A strip along each long upper edge of a rover's sheet hull joins the side wall to similar strips across the ends, and gives the removable deck a flat, rainproof seat; four are needed a year. Measured from the hull's outer top edge at mid-length, the hull's corners lie 400 mm each way, and the 5 mm wall has its outer face 3 mm in, its top 3 mm down, and nine 4.2 mm holes 14 mm down at 90 mm pitch. The deck presses a foam seal onto the strip and carries 150 N; its M5 screws can be reached only from above and stand 16 mm in, at 140 and 366 mm each side of the middle, while a tyre runs 12.5 mm outside the edge and a chain guard lies 20 mm below the top, inside the wall. From 367 mm each side of the middle, the end panels' 3 mm flanges line the wall's inner face.

The strip needs one leg outside the wall and one flat under the deck, so a stock 25 x 25 x 3 angle in 6063-T6 does it with sawing and drilling only. Its 3 mm thickness fills the gaps that the wall leaves at the side and top.

Both ends are mitred at 45 degrees, so the flat legs meet the end strips in one plane and the seal crosses no step. Nine 4.2 mm holes take 4 mm rivets through the wall. Seven keep the wall's 90 mm pitch, but the two end ones stand 350 mm from the middle. At the pitch's 360 mm, their rivets couldn't be closed properly: they would stand only 6 mm along from the end nuts, which hang to 12.8 mm below the top. The closed tail, 2.4 mm high, would pass between wall and nut, but the bar that forms it must cover its 7 mm, and so needs over 3.5 mm round the rivet's axis, where the nut would leave 3 mm. At 350 mm, the axis has 12 mm beside the nut. The side wall's designer is asked to move the two end holes of the wall's row to match, from 360 to 350 mm, before either piece is drilled.

The deck's screws need threads that nobody has to hold from below and that let no rain in. Four 6.4 mm holes take closed-end M5 clinch nuts. At 16 mm from the corner, a nut's 8 mm body clears the wall's inner face by 4 mm. The two end nuts stand beside the end panels' flanges, and clear those by 1.1 mm. The leg runs 9 mm past the screw line, which leaves 5.8 mm of metal beside each hole.

CAD program (FreeCAD, mm):

```python
"""Top side angle, drawn upside down: the hull's outer top edge is the x axis, with its mid-length at the origin; +y points into the hull and +z down."""

import FreeCAD as App
import Part
from FreeCAD import Vector

HULL_L = 800
ANGLE, ANGLE_T = 25, 3
RIVET_HOLE, UPRIGHT_GAUGE, FLAT_GAUGE = 4.2, 14, 16  # rivet line and nut line, from the angle's corner; the rivet holes of strip and wall are cleared together before riveting
SIDE_RIVETS = [-350, *[90 * k for k in range(-3, 4)], 350]  # the end ones leave the pitch, so that the riveting bar clears the end nuts; the wall's two end holes must move from 360 to match
DECK_SIDE_SCREWS = (-366, -140, 140, 366)
CLINCH = {4: (5.4, 7.9, 2), 5: (6.4, 8.7, 2), 6: (8.7, 11, 4)}  # hole, body, height of open clinch nuts; the closed-end ones take the same holes
UP = Vector(0, 0, 1)
FRONT = Vector(0, -1, 0)


def prism(points, way):
    return Part.Face(Part.makePolygon(points + points[:1])).extrude(way)


def holes(diameter, spots, way):
    return [Part.makeCylinder(diameter / 2, 2 * ANGLE, spot - way * ANGLE, way) for spot in spots]


length = HULL_L
rivets = SIDE_RIVETS
flat_holes = DECK_SIDE_SCREWS
flat_d = CLINCH[5][0]
mitred = True

profile = [(0, 0), (ANGLE, 0), (ANGLE, ANGLE_T), (ANGLE_T, ANGLE_T), (ANGLE_T, ANGLE), (0, ANGLE)]
bar = prism([Vector(-length / 2, y, z) for y, z in profile], Vector(length, 0, 0))
if mitred:
    outline = [
        Vector(-length / 2, 0, 0),
        Vector(length / 2, 0, 0),
        Vector(length / 2 - ANGLE, ANGLE, 0),
        Vector(-length / 2 + ANGLE, ANGLE, 0),
    ]
    bar = bar.common(prism(outline, UP * ANGLE))
bar = bar.cut(holes(RIVET_HOLE, [Vector(x, 0, UPRIGHT_GAUGE) for x in rivets], FRONT))
bar = bar.cut(holes(flat_d, [Vector(x, FLAT_GAUGE, 0) for x in flat_holes], UP))

result = bar.removeSplitter()
Part.show(result)
```
